Each of the 14 terminals in a relay socket is closed by one screw, 7,000,000 a year in all. Heights are from the top of the nut, in mm.

- Nut: M3 x 0.5, 2.4 thick. Under it is a well for the screw's tip, 3.4 across and 4 deep.
- A clamp plate 0.8 thick must stay on the screw for good and let it turn. Its hole is closed to 2.55 after fitting. With no wire in place, the plate's underside stands at 0.77.
- Above is a fixed cover, underside at 5.2 and top at 7.8, with a 5.3 access hole. The plate cannot pass it.
- If the screw went on turning in the nut once the plate met the cover, it would force the socket apart. It must run free before that.
- The screw must not stick out of the cover.
- Fitters use a PH1 or a flat screwdriver, to 0.5 N m and sometimes 0.7.
- Dry indoor use.

The length follows from the opened terminal. Closed, the underside of the head is at 0.77 + 0.8 = 1.57. With 5 mm below the head the tip reaches 3.43 under the nut's top. The plate can rise 5.2 - 1.57 = 3.63, so the tip leaves the thread 0.2 earlier and the screw spins free.

A plain neck, 2.4 across and 0.9 long, holds the plate between head and thread. At 0.7 N m its twist is 16 x 700 / (3.14 x 2.4³) = 258 MPa, so the steel is a bolt grade hardened to 28 HRC, then zinc-plated.

The head is 5 across, to pass the 5.3 hole, and 2 high, so it stays below the cover's top even when fully raised. A cross 1.3 deep and a slot 0.8 wide serve both drivers and leave 0.7 of solid head beneath.

Cold heading with a rolled thread suits the quantity. The tip is chamfered by 0.3 to find the nut again.

CAD program (CadQuery, mm):

```python
"""Terminal screw. Z = 0 is the underside of the head, 1.57 above the nut's top when closed with no wire."""

import cadquery as cq

THREAD_D = 3
SCREW_L = 5
NECK_D = 2.4
NECK_L = 0.9
TIP = 0.3
HEAD_D, HEAD_H, HEAD_RIM, HEAD_FLAT = 5, 2, 1.2, 3.2
CROSS, CROSS_W, CROSS_CORE, CROSS_DEPTH = 3, 0.7, 1.6, 1.3
DRIVE_W, DRIVE_DEPTH = 0.8, 0.7

r = THREAD_D / 2
part = (
    cq.Workplane("XZ")
    .moveTo(0, -SCREW_L)
    .lineTo(0, HEAD_H)
    .lineTo(HEAD_FLAT / 2, HEAD_H)
    .radiusArc((HEAD_D / 2, HEAD_RIM), HEAD_H)
    .lineTo(HEAD_D / 2, 0)
    .lineTo(NECK_D / 2, 0)
    .lineTo(NECK_D / 2, -NECK_L)
    .lineTo(r, -NECK_L)
    .lineTo(r, TIP - SCREW_L)
    .lineTo(r - TIP, -SCREW_L)
    .close()
    .revolve(360, (0, 0), (0, 1))
)

# Combined cross and slot drive
recess = (
    cq.Sketch()
    .rect(CROSS, CROSS_W)
    .rect(CROSS_W, CROSS)
    .rect(CROSS_CORE, CROSS_CORE, angle=45)
    .clean()
)
head_top = cq.Workplane("XY", origin=(0, 0, HEAD_H))
cross = head_top.placeSketch(recess).extrude(-CROSS_DEPTH)
slot = cq.Workplane("XY", origin=(0, 0, HEAD_H)).rect(2 * HEAD_D, DRIVE_W).extrude(-DRIVE_DEPTH)

result = part.cut(cross).cut(slot)
```
